- Holds the front rubber blade of a curved squeegee on its beam, so that cleaners can change the blade by hand.
- The beam's front face is hollow, with a radius of 710 mm, and reaches 346 mm either side of the middle. It runs from 19 to 55 mm above the floor.
- The blade on it is 3 mm thick and 52 mm high, and stands on the floor. It must stay free to bend below the beam.
- Six M5 wing screws, 36 mm above the floor, stand 10° apart about the centre of the arc, evenly about the middle.
- Dirty water, grit and detergent.
- 300 needed each year.

Between wing screws that stand 123 mm apart, soft rubber would wave and let air past. A strip along the whole row spreads their pressure.

It is laser-cut from 1.5 mm stainless 304, 701 mm long, and rolled to the beam's curve less the blade, a radius of about 706 mm. Rolled to shape, it lies on the rubber before the screws are tight, which helps someone who works by hand. The long edges are brushed and the strip is powder coated; under the coat, the stainless doesn't rust where grit wears it through.

A height of 20 mm, centred on the screws, covers the blade from 26 to 46 mm above the floor. It ends 7 mm above the beam's lower edge and leaves the blade free below. The six holes are 5.5 mm. The strip stops about 10 mm short of the beam at each end.

The part in CadQuery (millimetres):

```python
"""Front strap."""

import math
import cadquery as cq

BEAM_HALF = 346
BEAM_FRONT = (248, 158)
FRONT_BLADE = (3, 344)
BLADE_SCREW_Z = 36
BLADE_STRAP = (1.5, 20)
FRONT_SCREWS = (6, 10)


def bore(body, places, d, depth, lead=0):
    """Drills into the body, down the -z of each place, from lead above it."""
    for p in places:
        body = body.cut(cq.Workplane(p).workplane(offset=lead).circle(d / 2).extrude(-(depth + lead)))
    return body


def arc_of(middle_and_tip):
    """Radius and centre's y of one of the squeegee beam's faces."""
    middle, tip = middle_and_tip
    radius = (BEAM_HALF ** 2 + (middle - tip) ** 2) / (2 * (middle - tip))
    return radius, middle - radius


def on_arc(arc, out, screws, way):
    """Places along a face of the beam, out beyond it, z away from the beam."""
    (radius, y), (count, pitch) = arc_of(arc), screws
    r = radius + way * out
    places = []
    for k in range(count):
        a = math.radians((k - (count - 1) / 2) * pitch)
        places.append(cq.Plane(
            origin=(-r * math.sin(a), y + r * math.cos(a), BLADE_SCREW_Z),
            xDir=(math.cos(a), math.sin(a), 0),
            normal=(-way * math.sin(a), way * math.cos(a), 0),
        ))
    return places


FRONT_FIXES = on_arc(BEAM_FRONT, FRONT_BLADE[0] + BLADE_STRAP[0], FRONT_SCREWS, -1)
arc = BEAM_FRONT
way = -1
out = FRONT_BLADE[0]
t = BLADE_STRAP[0]
half = BEAM_HALF - 8
low = BLADE_SCREW_Z - BLADE_STRAP[1] / 2
height = BLADE_STRAP[1]
fixes = FRONT_FIXES
hole = 5.5

radius, y = arc_of(arc)
span = math.asin(half / radius)
near = radius + way * out
far = radius + way * (out + t)

strip = (
    cq.Workplane("XY", origin=(0, y, low))
    .moveTo(-near * math.sin(span), near * math.cos(span))
    .threePointArc((0, near), (near * math.sin(span), near * math.cos(span)))
    .lineTo(far * math.sin(span), far * math.cos(span))
    .threePointArc((0, far), (-far * math.sin(span), far * math.cos(span)))
    .close()
    .extrude(height)
)
strip = bore(strip, fixes, hole, 8, lead=1)

result = strip
```
